A robot's forearm is balanced by a swinging counterweight, with a stack of ballast on each side. This part closes the right-hand stack.

- It lies flat on three 50 mm plates, already in place. They span 710 to 1,021 mm behind the crank axis, and from 115 mm below it to 289 above. It must not overhang them.
- Two M16 × 200 screws hold the whole stack, at 880 mm behind the axis and 64 and 150 mm above it. They need 28 mm of thread in the casting under the stack.
- It adds at least 27 kg, centred within 50 mm of the screws' distance from the axis.
- The stack, about 120 kg, swings with the crank. Screw heads must not stand out, and people walk past the outer face.
- Dusty workshop air with splashes; 300 a year.

The job is mass in a given outline, so plain S355 plate does it: cut by plasma to the shape of the plates beneath, then drilled. At 50 mm thick it weighs 773 cm² × 5 cm × 7.85 g/cm³ = 30 kg, centred about 877 mm behind the axis.

With 28 mm of thread in the casting, 172 mm of each screw is left for the stack, so the heads must bear 22 mm above this plate's inner face. Counterbores 26 mm wide and 28 deep put them there, and the 16 mm heads end 12 mm below the surface. The holes under them are 17.5 mm.

Two screws drawn to 106 kN grip with 2 × 106 × 0.15 = 32 kN, against a stack that weighs 1.2 kN. The outer rim has a 3 mm chamfer for the people who pass; the inner rim lies on the next plate and stays square.

The part in CadQuery (millimetres):

```python
"""Right weight. The crank axis is at x = y = 0; x runs forward, so the plate lies at negative x. y runs up, and z outward from the inner face."""

import cadquery as cq

CLEARANCE = {4: 4.5, 6: 6.6, 8: 9, 10: 11, 12: 13.5, 16: 17.5}
COUNTERBORE = {4: 8, 6: 11, 8: 15, 10: 18, 12: 20, 16: 26}

WEIGHT_LOBE = [(714, -68, 14), (796, -118, 14), (1004, 14, 40), (1022, 52, 40), (1002, 294, 16), (926, 270, 80), (856, 214, 80), (802, 128, 80), (748, 78, 30), (710, 72, 14)]
LOBE_PLATE, LOBE_PLATES, LOBE_EDGE = 50, 4, 3  # the lobes are too thick for the foundry, and each is screwed on as a stack of plates
WEIGHT_HOLES = [(880, 150), (880, 64)]
BOLT_D, BOLT_GRIP = 16, 172


weight = (
    cq.Workplane("XY")
    .polyline([(-x, y) for x, y, radius in WEIGHT_LOBE])
    .close()
    .extrude(LOBE_PLATE)
)
for x, y, radius in WEIGHT_LOBE:
    corner = cq.selectors.NearestToPointSelector((-x, y, LOBE_PLATE / 2))
    weight = weight.edges(corner).fillet(radius)

weight = weight.faces(">Z").edges().chamfer(LOBE_EDGE)

# Clearance holes, counterbored over the heads' seats.
result = (
    weight.faces(">Z")
    .workplane(origin=(0, 0, LOBE_PLATE))
    .pushPoints([(-x, y) for x, y in WEIGHT_HOLES])
    .cboreHole(CLEARANCE[BOLT_D], COUNTERBORE[BOLT_D], LOBE_PLATES * LOBE_PLATE - BOLT_GRIP)
)
```
